Rear half of the housing round a medical arm's base joint. Datum: the vertical swing axis at the link's centre height; x forward, z up.

It meets the front covers at x = 19, where they are 100 mm wide and 50 mm high above the datum, with a rounded crown. Inside are:
- a brake, 94 mm across, from z = -67 to -92, that mustn't rub;
- a bearing housing with flats at y = ±36 and M3 threads at x = 9, z = -21;
- a floor plate from z = -165 to -157, 95.4 mm wide, its rear edge at x = -51.7, with M3 threads in its rounded rear corners.

A drag screw at the rear, z = -26, must be reachable with a key. The near side takes a 6 mm blanking plug at x = -25, z = -100. The cover comes off backward for service and is wiped with disinfectant. 120 a year.

A deep one-piece shell with a rounded crown, 120 times a year, doesn't earn a mould. It is printed in PA12, 2.2 mm thick, and painted so that it wipes clean.

The width follows the front covers, and at 100 mm it leaves 0.8 mm beside the 94 mm brake. On its own that isn't enough: the side wall stands free for 136 mm between pad and floor plate, and a push of about 10 N near its front edge would close the gap onto the brake's disc, the lowest 4.5 mm, which turns against the cover. So each side wall has a land inside, 0.6 mm high, from x = -8 to 8 and z = -70 to -86. It stands 0.2 mm off the brake's magnet, which moves with the cover, so it meets the magnet first and keeps the wall off the disc. Crown and rear corners have a 28 mm radius, with no ledge for fluid. At the seam the front covers' shoulders are cut lower, and a plain edge would stand up to 1.3 mm proud of them. So the last 3 mm of this cover are bevelled along both shoulders to follow the front covers' curve. That leaves a step of about 0.1 mm, and a wall at least 1 mm thick at the edge. Front and bottom are open, so the cover draws straight off backward. It ends 1 mm below the floor plate.

Four M3 countersunk screws hold it: two into the floor plate's corners and two into the bearing housing. The housing's flats are 14 mm inside the outer face, so 10 mm pads reach in to them. Without the pads those screws would pull the thin walls inward.

A 6.5 mm hole at the rear admits the key for the drag screw, and a 6 mm hole takes the plug.

The part in build123d (millimetres):

```python
"""Back cover."""

import math
from collections import namedtuple
from functools import cache
from build123d import *

Swivel = namedtuple("Swivel", "bore outside width ring lower upper lip_d stop_r drag_z pad_r cap_d cap_pcd")
A1 = Swivel(30, 55, 13, 38, -59, 9, 47.5, 33, -26, 17.5, 74, 64)  # two sealed 7006, back to back, 68 apart
BASE_FLAT = 36
WALL = 2.2
KEY_HOLE = 6.5
HOUSE_BACK = -54
HOUSE_SEAM = 19
HOUSE_W = 100
HOUSE_FROM = -166
HOUSE_TO = 50
BACK_R = 28
FLOOR_FROM = -165
FLOOR_T = 7.94
BLANK_X = -25
BLANK_Z = -100
BLANK_D = 6


def sin(degrees):
    return math.sin(math.radians(degrees))


def cos(degrees):
    return math.cos(math.radians(degrees))


X = Vector(1, 0, 0)
Y = Vector(0, 1, 0)
SIDES = (-1, 1)
CLEAR = {2.5: 2.9, 3: 3.4, 4: 4.5, 5: 5.5, 6: 6.6, 8: 9}
Drilled = namedtuple("Drilled", "kind at along d depth through pitch sink recess", defaults=(True, 0, 0, None))


def drilled(at, along, d, depth, through=True):
    return Drilled("drill", Vector(at), Vector(along), d, depth, through)


def countersunk(at, along, m, depth):
    return Drilled("drill", Vector(at), Vector(along), CLEAR[m], depth, sink=round(2.24 * m, 2))


def ray(degrees):
    return Vector(cos(degrees), sin(degrees), 0)


def drill(holes):
    """Takes these holes out of the piece that is being built."""
    cutters = []
    for h in holes:
        mouth, steps = Plane(origin=h.at, z_dir=h.along), [(h.d, h.depth + 0.5 * h.through)]
        if not h.through and (h.kind == "tap" or h.kind == "ream" and 6 < h.d <= 25):  # the drill goes deeper
            steps.append((round(h.d - h.pitch, 1), h.depth + 3 * h.pitch) if h.pitch else (h.d - 0.2, h.depth + 1))
        cutters += [Solid.make_cylinder(d / 2, depth, mouth) for d, depth in steps + [h.recess] * bool(h.recess)]
        if h.sink:
            cutters.append(Solid.make_cone(h.sink / 2, h.d / 2 - 0.2, (h.sink - h.d) / 2 + 0.2, mouth))
    add(cutters, mode=Mode.SUBTRACT)


def block(x, y, z, mode=Mode.ADD):
    """A box between two values of each of x, y and z."""
    add(Solid.make_box(abs(x[1] - x[0]), abs(y[1] - y[0]), abs(z[1] - z[0]), Plane(origin=(min(x), min(y), min(z)))), mode=mode)


def rod(at, way, d, length, mode=Mode.ADD):
    add(Solid.make_cylinder(d / 2, length, Plane(origin=at, z_dir=way)), mode=mode)


@cache
def back_body(inset):
    """The housing behind its seam, with the rounded crown."""
    with BuildPart() as back:
        block((HOUSE_BACK + inset, HOUSE_SEAM + bool(inset)), (inset - HOUSE_W / 2, HOUSE_W / 2 - inset), (HOUSE_FROM - bool(inset), HOUSE_TO - inset))
        open_edges = back.faces().sort_by(Axis.X)[-1].edges() + back.faces().sort_by(Axis.Z)[0].edges()
        fillet([e for e in back.edges() if e not in open_edges], BACK_R - inset)
    return back.part


FLOOR_MID = FLOOR_FROM + FLOOR_T / 2
BACK_CORNERS = [(Vector(HOUSE_BACK + BACK_R, s * (HOUSE_W / 2 - BACK_R), FLOOR_MID), ray(180 - s * 45)) for s in SIDES]
COVER_FIXING = (9, -21)
BACK_COVER_HOLES = [countersunk(centre + out * BACK_R, -out, 3, WALL) for centre, out in BACK_CORNERS]
BACK_COVER_HOLES += [countersunk((COVER_FIXING[0], s * HOUSE_W / 2, COVER_FIXING[1]), Y * -s, 3, HOUSE_W / 2 - BASE_FLAT) for s in SIDES]
BLANK_HOLE = drilled((BLANK_X, -HOUSE_W / 2, BLANK_Z), Y, BLANK_D, WALL)
LAND_HALF, LAND_Z, LAND_H = 8, (-86, -70), 0.6  # beside the brake's magnet, and clear of its disc
CROWN_POWER, SEAM_STEP, BEVEL = 3.5, 0.1, 0.4  # fullness of the front covers' crown, what this edge stands over it, and the bevel's rise per mm


def seam_section(x):
    """The front covers' crown, which grows toward the rear until it clears this cover."""
    half = HOUSE_W / 2 + SEAM_STEP + BEVEL * (HOUSE_SEAM - x)
    points = [Vector(x, half * math.copysign(abs(cos(t)) ** (2 / CROWN_POWER), cos(t)), half * abs(sin(t)) ** (2 / CROWN_POWER)) for t in (4.5 * k for k in range(41))]
    return Wire([Edge.make_spline(points), Edge.make_line(points[-1], points[0])])

with BuildPart() as cover:
    add(back_body(0))
    add(back_body(WALL), mode=Mode.SUBTRACT)
    for s in SIDES:  # pads that bear on the bearing housing's flats
        rod((COVER_FIXING[0], s * BASE_FLAT, COVER_FIXING[1]), Y * s, 10, HOUSE_W / 2 - BASE_FLAT - 1)
    for s in SIDES:  # lands that meet the brake's magnet before the wall meets its disc
        block((-LAND_HALF, LAND_HALF), (s * (HOUSE_W / 2 - WALL - LAND_H), s * (HOUSE_W / 2 - 1)), LAND_Z)
    with BuildPart(mode=Mode.SUBTRACT):  # bevel of the shoulders, down to the front covers
        block((HOUSE_SEAM - 5, HOUSE_SEAM + 1), (-HOUSE_W / 2 - 5, HOUSE_W / 2 + 5), (1, HOUSE_TO + 5))
        add(Solid.make_loft([seam_section(HOUSE_SEAM - 6), seam_section(HOUSE_SEAM + 2)]), mode=Mode.SUBTRACT)
    drill([*BACK_COVER_HOLES, drilled((HOUSE_BACK, 0, A1.drag_z), X, KEY_HOLE, WALL), BLANK_HOLE])

result = cover.part
```
